- Six keys for setting a hand-held electronic pipette, made as one part that lies between the circuit board and the handle's front.
- Datum: the board's face, at the centre of the key group.
- Switches: two rows of three, 10.8 mm apart along the handle and 5.8 mm across. Each has a body of 4.2 x 2.8 x 1.4 mm and a stem whose top is at 1.9 mm. It clicks at 2 N and moves 0.25 mm.
- Handle front: its underside is at 3.1 mm and its outer surface at 4.2 mm. Over each switch is an opening of 6.7 x 4.1 mm with rounded corners.
- Room between board and front: 35 x 13.2 mm about the datum. At the handle's upper end a screw boss of the front reaches into it, in line with one row of keys, to 16.8 mm from the datum.
- Keys must stay proud of the surface when pressed, and spring back by themselves.
- Wiped with 70 % ethanol, used at 15 to 40 °C.
- 5,000 a year.

Six loose keys would each need a guide and something to stop them rattling. One silicone pressing does both jobs: a 0.5 mm web round each key bends when it is pressed and lifts it again. Silicone also stands the ethanol, and the unbroken web lies under every opening, in the way of liquid that a wipe leaves there.

The mat is 3.1 mm high, so it fills the space between board and front and needs no fixing. Pockets of 9.4 x 5 mm in its underside clear the switches and leave free web about 1.6 mm wide at the keys' ends and 0.7 mm at their sides.

Under each key a 2.4 mm nub ends 0.15 mm above the stem, so the switch is not held half pressed. With the switch's 0.25 mm, the key moves 0.4 mm. It stands 1.4 mm proud, which leaves 1 mm when it is down.

Keys of 6.2 x 3.6 mm have about 0.25 mm of clearance all round.

The model, in build123d:

```python
"""Key mat."""

from math import radians, tan
from build123d import *

DRAFT = 0.6
CUT = Mode.SUBTRACT
FACE_Z = 12.5
WALL = 1.6
KEYPAD = (198.5, -8.4)
KEY_L = 6.2
KEY_W = 3.6
KEY_TOP = 13.4
KEY_GAP = 0.15
KEYS = [(KEYPAD[0] + 10.8 * i, KEYPAD[1] + 2.9 * j) for j in (1, -1) for i in (-1, 0, 1)]
BOARD_Z = 7.8
SWITCH_H = 1.9
MAT_L, MAT_W, MAT_H = 32.8, 12.8, FACE_Z - WALL - BOARD_Z


def turned(profile, axis=Axis.X):
    """A round body from (place along the axis, radius) points."""
    with BuildPart() as p:
        with BuildSketch(Plane.XY if axis == Axis.X else Plane.ZX):
            Polygon(*profile, align=None)
        revolve(axis=axis)
    return p.part


def pad(centre, length, width, z0, z1, r=0, draft=DRAFT):
    """A rectangle that has its size at z0 and widens toward z1."""
    grow = abs(z1 - z0) * tan(radians(draft))
    with BuildPart() as p:
        for z, g in ((z0, 0), (z1, grow)):
            with BuildSketch(Plane((*centre, z))) as s:
                Rectangle(length + 2 * g, width + 2 * g)
                if r:
                    fillet(s.vertices(), r + g)
        loft(ruled=True)
    return p.part


def post(centre, d, z0, z1):
    """A boss or cored hole that has its size at z0 and widens toward z1."""
    wide = d / 2 + abs(z1 - z0) * tan(radians(DRAFT))
    return Pos(*centre) * turned([(z0, 0), (z0, d / 2), (z1, wide), (z1, 0)], Axis.Z)


places = [(x - KEYPAD[0], y - KEYPAD[1]) for x, y in KEYS]
with BuildPart() as p:
    add(pad((0, 0), MAT_L, MAT_W, MAT_H, 0, 1))
    add([pad(at, 9.4, 5, MAT_H - 0.5, -1, 0.8) for at in places], mode=CUT)  # leaves a web round each key
    add([post(at, 2.4, SWITCH_H + KEY_GAP, MAT_H) for at in places])
    add([pad(at, KEY_L, KEY_W, KEY_TOP - BOARD_Z, MAT_H - 0.2, 0.7) for at in places])
    fillet(p.edges().group_by(Axis.Z)[-1], 0.35)

result = p.part
```
